In a hand trainer, each finger's drive unit can be shifted 4 mm either way along a fixed platform. One clamp at the front locks it; this part guides the rear end and stops it lifting off.

- The platform is 2.5 mm thick, with a slot 5 mm wide.
- The drive unit lies against its underside and has an M3 thread there. An M3 button-head screw, head 5.7 mm across and 1.65 mm high, comes from above and is tightened to about 1 kN.
- With that screw tight, the unit must still slide by hand.
- A cover lies 2.5 mm above the platform.
- The finger's load pulls the rear end away from the platform with up to 50 N.
- 400 a year.

The screw has to be tight while the unit stays free, so the bush takes the clamping force itself. Its body is 2.65 mm long in a 2.5 mm plate, which leaves 0.15 mm of play under the flange.

That force decides the material. Inside its 0.2 mm chamfer the end face has about 7.7 mm², so 1 kN gives 130 MPa. That is too much for a plastic bush but fine for stainless steel 303, turned from bar.

The body is 4.8 mm across in the 5 mm slot and has a 3.1 mm bore for the screw. The screw's own head would overlap the slot by only 0.35 mm a side, so an 8 mm flange gives 1.5 mm.

The flange is 0.5 mm thick. Play, flange and head add up to 2.3 mm, under the cover's 2.5 mm.

The model, in CadQuery:

```python
"""Slide bush, drawn upside down: the flange's face toward the platform is z = 0, the screw's head bears on its other face, and the body points to +Z, toward the drive unit."""

import cadquery as cq

SLIDE_D = 4.8
SLIDE_PLAY = 0.15
SLIDE_FLANGE = (8, 0.5)
SLIDE_BORE = 3.1
BUSH_LEAD = 0.2
SHEET_T = 2.5

result = (
    cq.Workplane("XY")
    .circle(SLIDE_D / 2)
    .extrude(SHEET_T + SLIDE_PLAY)
    .faces(">Z")
    .edges()
    .chamfer(BUSH_LEAD)
    .union(cq.Workplane("XY").circle(SLIDE_FLANGE[0] / 2).extrude(-SLIDE_FLANGE[1]))
    .faces(">Z")
    .workplane()
    .hole(SLIDE_BORE)
)
```
